This wheel turns the rotor shaft of a toy quadcopter and passes the rotor's lift to the bearing above it. Datum: the lower face of that bearing, a 5 mm bronze bush with a 2 mm bore; z up.

- Pinion: PA6, 11 teeth, module 0.3, 20°, profile shift +0.3, at 11.55 mm centres, from z = −3.5 to +1.2. The ratio is 6 : 1. The centres may be 0.1 mm off.
- Shaft: 1.96 mm, with a knurl of 2.05 mm from z = −5.2 to −1.2. Below it a 3 mm head starts at z = −5.8 and pushes the wheel up.
- The rotor needs 0.6 mm of end float under the bush.
- A guard of 11.7 mm inner radius surrounds the wheel.
- Lift 0.5 N, torque up to 7 mN·m, 5,100 rpm, no lubrication.
- 400,000 a year, as light as possible.

Acetal, injection moulded: it slides dry on bronze and holds small teeth. The ratio gives 66 teeth. Their profile is shifted in by 0.3 modules to suit the pinion, and they measure 20.2 mm over the tips, 1.6 mm clear of the guard.

The face is 2 mm wide. At 7 mN·m the tooth force is 7 / 9.9 = 0.71 N. The teeth are thinned for 0.1 mm of backlash, of which 0.03 mm remains if the centres close by 0.1 mm.

The hub is 4.4 mm across and 5.2 mm long. It rests on the shaft's head and ends 0.6 mm under the bush, so lift passes straight through it. Its top is the thrust face, and the gate is therefore at the lower end. The 2 mm bore slides over the shaft, and the knurl then stretches it by 2.5%.

To save weight the web is 1 mm thick, with six windows between 1.4 mm spokes.

The part in CadQuery (millimetres):

```python
"""Main gear. The lower face of the bush, the brief's datum, lies at z = SPOKE_Z = 22.8 here; z is up."""

import math
import cadquery as cq

LEAD_IN = 0.4
MODULE = 0.3
GEAR_TEETH = 66
PRESSURE_ANGLE = 20
SHIFT = 0.3  # the pinion's profile is shifted out, the gear's in
BACKLASH, DEDENDUM = 0.1, 1.45  # the mesh bears centres that are 0.1 off; the backlash comes off the gear
GEAR_Z, GEAR_FACE = 19.6, 2
GEAR_RIM_R, GEAR_WEB = 8.2, 1
GEAR_HUB_D, GEAR_HUB_Z, GEAR_BORE = 4.4, 17, 2
GEAR_WINDOWS, GEAR_SPOKE, GEAR_WINDOW_R = 6, 1.4, (3.6, 7.2)
END_PLAY = 0.6
SPOKE_Z = 22.8


def polar(r, radians):
    return r * math.cos(radians), r * math.sin(radians)


def toothed_outline(plane, teeth, shift, phase, backlash=0.0):
    """Involute teeth, with the root outside the base circle; one stands at phase, in pitches from +x."""
    pressure, pitch_r = math.radians(PRESSURE_ANGLE), MODULE * teeth / 2
    base_r, tip_r, root_r = pitch_r * math.cos(pressure), pitch_r + MODULE * (1 + shift), pitch_r - MODULE * (DEDENDUM - shift)
    involute = lambda a: math.tan(a) - a
    thickness = MODULE * (math.pi / 2 + 2 * shift * math.tan(pressure)) - backlash
    half = lambda r: thickness / (2 * pitch_r) + involute(pressure) - involute(math.acos(base_r / r))
    wheel = plane
    for k in range(teeth):
        middle = (k + phase) * math.tau / teeth
        rising, falling = (
            [polar(r, middle + way * half(r)) for r in (root_r, (root_r + tip_r) / 2, tip_r)] for way in (-1, 1)
        )
        wheel = wheel.lineTo(*rising[0]) if k else wheel.moveTo(*rising[0])
        wheel = (
            wheel.threePointArc(rising[1], rising[2])
            .lineTo(*falling[2])
            .threePointArc(falling[1], falling[0])
        )
    return wheel.close()


def make_main_gear():
    top, sunk = SPOKE_Z - END_PLAY, (GEAR_FACE - GEAR_WEB) / 2
    rim = (
        toothed_outline(cq.Workplane("XY", origin=(0, 0, GEAR_Z)), GEAR_TEETH, -SHIFT, 0.5, BACKLASH)
        .moveTo(0, 0)
        .circle(GEAR_RIM_R)
        .extrude(GEAR_FACE)
    )
    windows = (
        cq.Sketch()
        .circle(GEAR_WINDOW_R[1])
        .circle(GEAR_WINDOW_R[0], mode="s")
        .parray(GEAR_RIM_R / 2, 0, 360, GEAR_WINDOWS)
        .rect(GEAR_RIM_R, GEAR_SPOKE, mode="s")
        .reset()
        .vertices()
        .fillet(0.6)
    )
    web_plane = cq.Workplane("XY", origin=(0, 0, GEAR_Z + sunk))
    web = web_plane.circle(GEAR_RIM_R).extrude(GEAR_WEB).cut(web_plane.placeSketch(windows).extrude(GEAR_WEB))
    hub_plane = cq.Workplane("XY", origin=(0, 0, GEAR_HUB_Z))
    hub = hub_plane.circle(GEAR_HUB_D / 2).extrude(top - GEAR_HUB_Z)
    bore = hub_plane.circle(GEAR_BORE / 2).extrude(top - GEAR_HUB_Z)  # the shaft's knurl cuts into it
    lead_in = cq.Solid.makeCone(GEAR_BORE / 2 + LEAD_IN / 2, GEAR_BORE / 2, LEAD_IN, pnt=cq.Vector(0, 0, GEAR_HUB_Z))
    return rim.union(web).union(hub).cut(bore).cut(cq.Workplane(obj=lead_in))


result = make_main_gear()
```
